Design the skeleton of a robot thumb's main link, 200 a year. Datum: the base pivot's axis is x, y points to the thumb's back, z to its tip.

A 14 mm wide bracket holds the 3 mm pivot pin. It also holds a 2.5 mm pin, 22 mm long, at 6.5 mm radius; seen from the link this moves from -33° to 22° (0° is +y). The link must stop 2° past both. The tip link, 14 mm wide, hinges on a 3 mm pin at y 8, z 66. Two bars, out to x = ±8.8, run from the 2.5 mm pin to a second one, 18 mm long, which the tip link holds in front of its hinge at 6.5 mm radius.

Inside lies a drive whose 3 mm tail eye sits at y 9.5, z 54 on a 2.47 mm pin with a 3.5 mm head, made for a fork 8 mm wide, with up to 387 N. The tip takes 15 N in grip and 15 N sideways, 100 mm from the pivot. Plastic covers fix to the outside; they leave 24 mm, but only 18 mm at z = -11.

Sideways load decides this part. 15 N at 100 mm makes 1.5 N m, which pushes one cheek and pulls the other with about 74 N. Two open cheeks would spread off the pivot pin, so the frame is a closed ring: a 3.5 mm crossbar near the tip and a 4.5 × 3 mm heel bar below the pivot. I estimate 145 MPa with both tip loads, still to be tested.

It is milled from one piece of 7075. The cheeks are 2.2 mm thick and stand 18.2 mm apart, clear of the bars. Their pivot bores take pressed bushes.

The drive's fork hangs from the crossbar, so its force goes into both cheeks. A 3.8 mm hole in one cheek lets the tail pin in.

The long pin's ends run in a 2.7 mm arc slot in each cheek, and the slot's ends are the stops. The heel is bevelled to 17.6 mm to fit the covers, which screw into M2 threads in the cheeks.

The part in build123d (millimetres):

```python
"""Thumb frame."""

import math
from functools import cache
from build123d import *

CUT = Mode.SUBTRACT
PRESS = 0.02  # a reamed hole is this much under the thin bronze bush that it grips
END_PLAY = 0.1
PIN_D = 2.5  # the long pin, and the tail pin's bore
EYE_W = 3  # the drive's tail eye
SLOT_W = EYE_W + 2 * END_PLAY
FORK_W = 8
OVERRUN = 2  # every axis meets a metal stop this many degrees past each end of its range
SWIVEL_SHAFT_D = 4
PIN_HEADS = {PIN_D: (3.5, 0.6), SWIVEL_SHAFT_D: (5.5, 0.8)}  # across, high
THUMB_RANGE = (-32, 23)
THUMB_JOINT, THUMB_TAIL = (8, 66), (9.5, 54)
THUMB_COUPLING_R = 6.5
THUMB_ANCHOR_ANGLE = -10
THUMB_BUSH_D = 4.5
CHEEK_X = (9.1, 11.3)
CROSSBAR_Z = (58, 61.5)
CROSSBAR_R = 3
HEEL_BAR_Y, HEEL_BAR_Z, HEEL_BAR_R, HEEL_BEVEL = (4.5, 9), (-11, -8), 2.5, (2.5, 5)  # ties the cheeks under the bracket; its bevels follow the shells
THUMB_HUB_R = 3.6
THUMB_SCREWS = ((5, 26), (6.5, 42))


def polar(radius, angle):
    return radius * complex(math.cos(math.radians(angle)), math.sin(math.radians(angle)))


def heading(point):
    return math.degrees(math.atan2(point.imag, point.real))


def pair(point):
    return point.real, point.imag


def outline(*corners):
    """A polygon through (u, v) or (u, v, corner radius)."""
    with BuildSketch() as sketch:
        with BuildLine():
            Polyline([c[:2] for c in corners], close=True)
        make_face()
        for u, v, radius in (c for c in corners if len(c) == 3):
            fillet(sketch.vertices().sort_by_distance((u, v, 0))[0], radius)
    return sketch.sketch


def oblong(u0, u1, v0, v1, radius=0):
    return outline(*[(u, v, radius) if radius else (u, v) for u, v in ((u0, v0), (u1, v0), (u1, v1), (u0, v1))])


def both_sides(half):
    """The corners of an outline that is symmetric about u = 0."""
    return [*half, *((-c[0], *c[1:]) for c in reversed(half))]


def belt(*wheels):
    """Tangents and arcs anticlockwise round circles (u, v, radius); a negative radius is a hollow."""
    runs = []
    for (u0, v0, r0), (u1, v1, r1) in zip(wheels, wheels[1:] + wheels[:1]):
        span = complex(u1 - u0, v1 - v0)
        way = heading(span) - math.degrees(math.asin((r1 - r0) / abs(span)))
        runs.append((complex(u0, v0) + polar(r0, way - 90), complex(u1, v1) + polar(r1, way - 90), way))
    with BuildSketch() as sketch:
        with BuildLine():
            for (start, end, way), following in zip(runs, runs[1:] + runs[:1]):
                Line(pair(start), pair(end))
                if abs(following[0] - end) > 1e-6:
                    TangentArc(pair(end), pair(following[0]), tangent=pair(polar(1, way)))
        make_face()
    return sketch.sketch


def along_x(sketch, x0, x1, mode=Mode.ADD):
    """Extrudes a sketch drawn in y, z."""
    extrude(Plane.YZ.offset(x0) * sketch, x1 - x0, dir=(1, 0, 0), mode=mode)


def across(sketch, width, mode=Mode.ADD):
    along_x(sketch, -width / 2, width / 2, mode)


def along_y(sketch, y0, y1, mode=Mode.ADD):
    """Extrudes a sketch drawn in x, z."""
    extrude(Plane.XZ.offset(-y0) * sketch, y1 - y0, dir=(0, 1, 0), mode=mode)


X = Vector(1, 0, 0)


def hole(at, way, d, depth, mouth=0.0, point=False, mode=CUT):
    """A bore from a face, with a 45 degree mouth and a drill's point if wanted."""
    rim = [(d / 2 + mouth, 0), (d / 2, mouth)] if mouth else [(d / 2, 0)]
    section = outline((0, 0), *rim, (d / 2, depth), (0, depth + 0.3 * d * point))
    revolve(Plane(at, z_dir=way).location * (Plane.XZ * section), Axis(at, way), mode=mode)


def cross_hole(y, z, d):
    hole((-20, y, z), X, d, 40)


STOP_SLOT_W = PIN_D + 0.2  # the ends of the anchor pin run in this slot, whose ends stop the thumb
STOP_SLOT_ENDS = [THUMB_ANCHOR_ANGLE - end - side * (OVERRUN - math.degrees((STOP_SLOT_W - PIN_D) / 2 / THUMB_COUPLING_R)) for end, side in zip(THUMB_RANGE[::-1], (1, -1))]


@cache
def make_thumb_frame():
    """Crossbar and heel bar close it, so that both cheeks carry the sideways load at the tip and stay on the pivot pin."""
    (tail_y, tail_z), (inside, outside), (low, high) = THUMB_TAIL, CHEEK_X, CROSSBAR_Z
    ear_end, (shut, wide) = tail_z - 2.6, STOP_SLOT_ENDS
    sector = [(*pair(polar(THUMB_COUPLING_R, angle)), 3) for angle in ((shut + wide) / 2, wide)]
    (front, back), (bottom, top), (bevel_x, bevel_z) = HEEL_BAR_Y, HEEL_BAR_Z, HEEL_BEVEL
    heel_bar = ((front - 3.3, top - 0.5, -3.3), (front + 1, bottom + 1, 1), (back - 1, bottom + 1, 1))
    with BuildPart() as frame:
        across(belt((0, 0, THUMB_HUB_R), *heel_bar, *sector, (14, 12, -8), (tail_y, tail_z, 2.8), (*THUMB_JOINT, THUMB_HUB_R), (1.8, 60.5, -3.5), (1.8, 58, -3.5), (4.5, 49, 3)), 2 * outside)
        with BuildSketch(Plane.YZ):
            with BuildLine() as path:
                CenterArc((0, 0), THUMB_COUPLING_R, shut, wide - shut)
            SlotArc(path.wire(), STOP_SLOT_W)
        extrude(amount=outside, both=True, mode=CUT)
        along_y(outline(*both_sides([(inside, top, HEEL_BAR_R), (inside, low, CROSSBAR_R), (FORK_W / 2, low, 1.7), (FORK_W / 2, ear_end)])), -10, 20, CUT)
        along_y(belt((0, ear_end - 2, SLOT_W / 2), (0, low - SLOT_W / 2, SLOT_W / 2)), -10, 20, CUT)
        along_y(oblong(-inside, inside, high, 80, 1.7), -10, 20, CUT)
        for side in (-1, 1):
            along_y(outline((side * outside, bottom), (side * outside, bottom + bevel_z), (side * (outside - bevel_x), bottom)), -10, 20, CUT)
        for y, z in ((0, 0), THUMB_JOINT):
            cross_hole(y, z, THUMB_BUSH_D - PRESS)
        for y, z in THUMB_SCREWS:
            cross_hole(y, z, 2)
        cross_hole(tail_y, tail_z, PIN_D)
        hole((outside, tail_y, tail_z), -X, PIN_HEADS[PIN_D][0] + 0.3, outside - inside + 1)  # the tail pin goes in here
    return frame.part


result = make_thumb_frame()
```
